A rental robot of 1,240 kg is moved by forklift, and needs something on its base for the tines to lift by. Each piece sits on a vertical machined face with two M16 threads, one above the other, 62 and 102 mm above the floor. The face is at least 66 wide, and nothing limits the piece outward. The tine runs level and parallel to the face. It is 100 wide and 45 thick, and drivers are not careful.

One piece carries up to 8 kN, and 12 kN when the truck hits a bump. It must come off with hand tools once the robot is bolted down. Three to a robot, 9,000 a year. They live in dusty shops and on trucks.

A closed frame keeps the tine in on all sides, and rectangular steel tube is already one. So each piece is a 60 mm length sawn from made-to-order 175 x 100 box section with a 16 mm wall, then drilled, tumbled and painted. The side that meets the base and the seats of the screw heads stay bare, since paint creeps under load and the screws would slacken. Using tube saves welding a frame from plates.

Inside it is 143 x 68. The M16 heads stand 16 into that and leave 127 for a 100 mm tine. Where the tine bears on the top wall, the curve of the far corner takes another 16, which leaves 111. Two 25 mm holes in the outer wall let screws and key through.

The heads also reach to 2 mm from the top and bottom walls, and tube with a 16 mm wall is rolled with a radius of about 16 in its inside corners. Without seats the heads would stand on that curve, some 8 mm off the wall. So the cutter for the 25 mm holes is flat-ended, and runs on through the tube until it bites 0.1 into the wall's inner face. That gives each head a flat seat.

Take the whole 12 kN at the far wall. Top and bottom walls share it, 6 kN each, and bend in an S over the 143 mm span. That makes 6,000 × 71.5 / 2,560 mm³ = 168 MPa, under the steel's 235. A 12 mm wall would see nearly twice that and yield.

The model, in OpenSCAD:

```openscad
/*
Fork pocket.

The origin lies on the base's machined face, midway between the two threads and 82 above the floor. Z is up, and the piece reaches outward along -X.
*/

$fn = 96;

eps = 1;

SCREW_CLEARANCE = 17.5;  // M16

POCKET_WIDE = 175;
POCKET_HIGH = 100;
POCKET_LONG = 60;
POCKET_WALL = 16;

DRIVER_D = 25;
SCREW_LEVELS = [-20, 20];

POCKET_CORNER = 18;  // radii of the tube's corners, outside and inside
POCKET_INSIDE = 16;

// A rounded rectangle.
module oblong(u0, u1, v0, v1, radius) {
    translate([u0 + radius, v0 + radius])
        offset(r = radius)
            square([u1 - u0 - 2 * radius, v1 - v0 - 2 * radius]);
}

// The pocket's outline, set in by wall.
module tube_outline(wall, radius) {
    oblong(wall - POCKET_WIDE, -wall, wall - POCKET_HIGH / 2, POCKET_HIGH / 2 - wall, radius);
}

// A round cut along X, from x0 up to x1.
module hole(x0, x1, d, level) {
    translate([x0, 0, level])
        rotate([0, 90, 0])
            cylinder(h = x1 - x0, d = d);
}

difference() {
    rotate([90, 0, 0])
        linear_extrude(height = POCKET_LONG, center = true)
            difference() {
                tube_outline(0, POCKET_CORNER);
                tube_outline(POCKET_WALL, POCKET_INSIDE);
            }

    for (level = SCREW_LEVELS) {
        // screw holes
        hole(-POCKET_WALL - eps, eps, SCREW_CLEARANCE, level);

        // holes for the driver, and head seats
        // the cutter runs on through the tube, and takes the corners' curve away under the screw heads
        hole(-POCKET_WIDE - eps, 0.1 - POCKET_WALL, DRIVER_D, level);
    }
}
```
